Four of these hold a transfer switch down on its sheet-steel base, one at each corner. Measure z from the base's top and y from the switch's middle. An upright end plate, 8 mm thick, has its edge at y = 46, with a notch running in to y = 40.9 between z = 18 and 27.3. The part must press on the notch's floor with about 200 N. An M5 thread stands in the base at y = 64.5, and may be tightened to 1.2 N m. At one end of the switch the thread is in line with the middle of the plate. At the other, the plate spans from 1 mm on one side of the thread's centre to 7 mm on the other. At the first end, the housing beside the notch leaves 2.5 x 2.5 mm free; at the other it lies on the 7 mm side and reaches out to y = 46. The base is flat out to y = 77. The part sits indoors, near live terminals. 40,000 are needed a year.

The part is a lever between the screw and the notch. Near live terminals it should insulate, so it is moulded in PA6-GF30 V0.

Its underside stands 0.6 clear of the base except at a heel 3.5 wide at the outer end. At 1.2 N m an M5 screw pulls with about 1,200 N. The heel's middle is 3.75 from the screw and 22.25 from the plate's edge, so the toe presses with 1,200 x 3.75 / 22.25 = 200 N. A flat sole could take the screw's whole force and leave the toe idle.

The toe is 7 wide and lies at z = 18. A lip 12 wide crosses its top as far in as y = 44. The screw seat, also at z = 18, has a 2.5 roof on two ribs of 1.2, and the rest is cored to walls of about 2. The screw hole is a slot running toward the switch. With the screw loosened, the foot slides back out of the notch.

The part in CadQuery (millimetres):

```python
"""Foot. A clamp that stands on its heel, so that its toe bears down in the notch of an end plate; y = 0 is the middle of the switch."""

from math import radians, tan
import cadquery as cq

DRAFT = 0.5
SLOPE = tan(radians(DRAFT))
WALL, RIB = 2, 1.2
CORNER_R = 0.8
ROOT_R = 0.5
LEAD_IN = 0.5
PLAY = 0.1
FOOT_SCREW_Y = 64.5
FOOT_W, FOOT_END, FOOT_STEP = 13, 70, 53
FOOT_SEAT, FOOT_H, FOOT_ROOF = 18, 27, 2.5
FOOT_SLOT, FOOT_WINDOW = 5.6, 8
TOE_W, TOE_Y, TOE_SHOULDER = 7, 41, 44
FOOT_RELIEF, FOOT_HEEL = 0.6, 3.5
HALF_D = 46


def block(width, y, z, radius=0, taper=DRAFT):
    """An extruded rectangle, centred on x = 0, over two spans; it narrows upwards."""
    section = cq.Sketch().rect(width, y[1] - y[0])
    if radius:
        section = section.vertices().fillet(radius).reset()
    plane = cq.Workplane("XY", origin=(0, (y[0] + y[1]) / 2, z[0]))
    return plane.placeSketch(section).extrude(z[1] - z[0], taper=taper)


def hollow(width, y, z, radius=CORNER_R):
    """A rectangular pocket with all its inside corners rounded."""
    return block(width, y, z).edges("not <Z").fillet(radius)


def foot_cores():
    """The hollows under a foot's toe, seat and riser; the last opens as a window."""
    depth = (0, FOOT_SEAT - FOOT_ROOF)
    width = FOOT_W - 2 * WALL
    # its two ribs carry the screw's washer
    seat_core = (
        block(width, (WALL - FOOT_END, -FOOT_SCREW_Y - RIB / 2), depth, CORNER_R)
        .union(block(width, (-FOOT_SCREW_Y + RIB / 2, back - WALL), depth, CORNER_R))
        .union(block(FOOT_SLOT + LEAD_IN, (-FOOT_SCREW_Y - RIB / 2 - 1, -FOOT_SCREW_Y + RIB / 2 + 1), depth))
        .faces(">Z").edges().fillet(ROOT_R)
    )
    toe_core = hollow(TOE_W - 2 * WALL, (back, WALL - TOE_Y), (FOOT_SEAT, FOOT_H - WALL), ROOT_R)
    window = hollow(FOOT_WINDOW, (-FOOT_STEP - WALL, back - WALL - 2 * PLAY), (FOOT_SEAT / 2, FOOT_H - WALL))
    return seat_core, toe_core, window


back, tip = -HALF_D - PLAY, -TOE_Y - ROOT_R
side, toe_side = FOOT_W / 2, TOE_W / 2 + FOOT_SEAT * SLOPE
plan = (
    cq.Sketch()
    .polygon([
        (-side, -FOOT_END), (side, -FOOT_END), (side, back), (toe_side, back), (toe_side, tip),
        (-toe_side, tip), (-toe_side, back), (-side, back), (-side, -FOOT_END),
    ])
    .vertices("<Y").fillet(RIB)
    .reset()
    .vertices(cq.selectors.BoxSelector((-TOE_W / 2 - ROOT_R, back - 1, -1), (TOE_W / 2 + ROOT_R, tip + 1, 1)))
    .fillet(ROOT_R)
    .reset()
)
slot = (
    block(FOOT_SLOT, (-FOOT_SCREW_Y - FOOT_SLOT / 2, WALL - FOOT_STEP),
          (FOOT_SEAT - FOOT_ROOF - ROOT_R, FOOT_SEAT), taper=0)
    .edges("|Z and <Y").fillet(WALL)
)
heel = block(FOOT_W, (-FOOT_END, FOOT_HEEL - FOOT_END), (0, FOOT_RELIEF), RIB, taper=0)

# the space under the toe
under_toe = (
    cq.Workplane("YZ")
    .polyline([(back, 0), (-TOE_Y, 0), (-TOE_Y, FOOT_SEAT), (back - FOOT_SEAT * SLOPE, FOOT_SEAT)])
    .close()
    .extrude(FOOT_W, both=True)
)

# the space over the seat
step = -FOOT_STEP - (FOOT_H - FOOT_SEAT) * SLOPE
over_seat = (
    cq.Workplane("YZ")
    .polyline([(-FOOT_END - WALL, FOOT_SEAT), (step, FOOT_SEAT), (-FOOT_STEP, FOOT_H), (-FOOT_END - WALL, FOOT_H)])
    .close()
    .extrude(FOOT_W, both=True)
    .edges(cq.selectors.NearestToPointSelector((0, step, FOOT_SEAT)))
    .fillet(CORNER_R)
)

foot = (
    cq.Workplane("XY", origin=(0, 0, FOOT_RELIEF))
    .placeSketch(plan)
    .extrude(FOOT_H - FOOT_RELIEF, taper=DRAFT)
    .union(heel)
    .cut(under_toe)
    .cut(over_seat)
    .union(block(FOOT_W - 2 * ROOT_R, (back - WALL, -TOE_SHOULDER), (FOOT_H - RIB, FOOT_H)))
)
for core in foot_cores():
    foot = foot.cut(core)
foot = foot.cut(slot)

result = foot
```
